Liquid and vapour leave a spin coater's bowl by one tube. We need a vessel that parts them and hands each to its own hose behind the machine, with no hose joint inside the cabinet.

y runs back from the spindle axis, z up from the bench.
- Tube: 25 outside, at y 95, open end at z 150. A 2 mm rubber collar round it seals on the vessel's top. The bowl's underside is at z 194.
- Support: two pillars, shoulders at z 102, M6 studs 12 long at y 90 and 124.
- Rear panel: outer face y 162.5, opening 48 wide, z 101 to 189.5.
- Hose nipples, screwed in from behind: R1/2 for liquid, R3/4 for vapour, threads 12 long.
- A small weep tube joins from the left by an M6 fitting, thread 6 long.
- The spindle's flange reaches y 50.

Extract draws 100 L/min; liquid runs by gravity. Expect photoresist, PGMEA, isopropanol and ethanol. 150 a year, no mould.

Gravity does the parting. The tube hangs in a 36 mm chamber and ends 10 mm below the vapour port. Liquid drops on; vapour must turn and rise through the ring round the tube. That ring has π/4 × (36² − 25²) = 527 mm², so 100 L/min climbs at only 3.2 m/s.

The liquid port, 15 mm, falls 5° toward the hose. Where it leaves the chamber its lower edge is 2 mm below the floor, so no pool stands there. The vapour port is 20 mm and level.

The block is 46 × 92 × 86.5 mm. It passes the panel's opening with 1 mm all round and stands out 1.5 mm behind, which puts the mouths of both pipe threads outside. The weep port enters at y 108, where the side wall is 10.5 mm thick; beside the tube it is 5, too little for the thread.

I mill it from polypropylene plate, which withstands these solvents and needs no mould. The M6 holes below stop short of chamber and port.

The part in CadQuery (millimetres):

```python
"""Drain cup. Parts liquid from vapour: the one falls to the drain, the other turns up to the exhaust. Both joints lie outside the cabinet"""

import math
import cadquery as cq


def sin(degrees):
    return math.sin(math.radians(degrees))


def cos(degrees):
    return math.cos(math.radians(degrees))


PITCH = {2.5: 0.45, 3: 0.5, 4: 0.7, 5: 0.8, 6: 1.0, 8: 1.25}
PORT_DEPTH = 8
GUTTER_Z = 195
DRAIN_Y = 95
CUP_SIZE = (46, 92)
CUP_R = 3
CUP_BORE = 36
CUP_Z = 102
CUP_FLOOR_Z = 125
CUP_TOP_Z, CUP_BACK_Y = GUTTER_Z - 6.5, DRAIN_Y - CUP_SIZE[0] / 2 + CUP_SIZE[1]
CUP_PILLARS, CUP_STUD, WEEP_AT = [(0, 90), (0, 124)], 12, (108, 160)
PIPE_PITCH = 1.814
PIPE_DEPTH = 12
PIPE_LEAD = 1
DRAIN_NIPPLE, DRAIN_Z, DRAIN_FALL = (20.96, 15, 19, 22), 126, 5  # ISO 7 R1/2, bore, hose, across flats
EXHAUST_NIPPLE, EXHAUST_Z = (26.44, 20, 25, 27), 170  # ISO 7 R3/4, likewise
DRAIN_MOUTH = cq.Plane((0, CUP_BACK_Y, DRAIN_Z), (1, 0, 0), (0, cos(DRAIN_FALL), -sin(DRAIN_FALL)))
EXHAUST_MOUTH = cq.Plane((0, CUP_BACK_Y, EXHAUST_Z), (1, 0, 0), (0, 1, 0))


def level(z):
    return cq.Plane((0, 0, z), (1, 0, 0), (0, 0, 1))


def holes(body, plane, points, diameter, depth, offset=0):
    """Holes from a plane: along its normal, or against it if the depth is negative."""
    return body.cut(
        cq.Workplane(plane).workplane(offset=offset).pushPoints(points).circle(diameter / 2).extrude(depth)
    )


def tapped(body, plane, points, size, depth):
    """Blind tapped holes, drilled three pitches deeper than the thread."""
    body = holes(body, plane, points, size, depth)
    return holes(body, plane, points, round(size - PITCH[size], 2), depth + math.copysign(3 * PITCH[size], depth))


CUP_PORTS, CUP_PORT_DEPTH = [(DRAIN_MOUTH, DRAIN_NIPPLE), (EXHAUST_MOUTH, EXHAUST_NIPPLE)], CUP_BACK_Y - DRAIN_Y
WEEP_MOUTH = cq.Plane((-CUP_SIZE[0] / 2, *WEEP_AT), (0, 1, 0), (-1, 0, 0))


def pipe_core(size):
    """The stock drill for a pipe thread."""
    return round(2 * (size - PIPE_PITCH)) / 2


part = (
    cq.Workplane(level(CUP_Z))
    .center(0, CUP_BACK_Y - CUP_SIZE[1] / 2)
    .rect(*CUP_SIZE)
    .extrude(CUP_TOP_Z - CUP_Z)
    .edges("|Z")
    .fillet(CUP_R)
)
part = holes(part, level(CUP_TOP_Z), [(0, DRAIN_Y)], CUP_BORE, CUP_FLOOR_Z - CUP_TOP_Z)
for mouth, (size, bore, _, _) in CUP_PORTS:
    part = holes(part, mouth, [(0, 0)], bore, -CUP_PORT_DEPTH)
    part = holes(part, mouth, [(0, 0)], pipe_core(size), -PIPE_DEPTH - 5 * PIPE_PITCH)
    part = holes(part, mouth, [(0, 0)], size, -PIPE_DEPTH - 2 * PIPE_PITCH)
    part = holes(part, mouth, [(0, 0)], pipe_core(size) + 2, -2 * PIPE_LEAD, offset=PIPE_LEAD)
part = holes(part, WEEP_MOUTH, [(0, 0)], 6, -PORT_DEPTH)
part = holes(part, WEEP_MOUTH, [(0, 0)], 6 - PITCH[6], -CUP_SIZE[0] / 2)
part = tapped(part, level(CUP_Z), CUP_PILLARS, 6, CUP_STUD + 2)

result = part
```
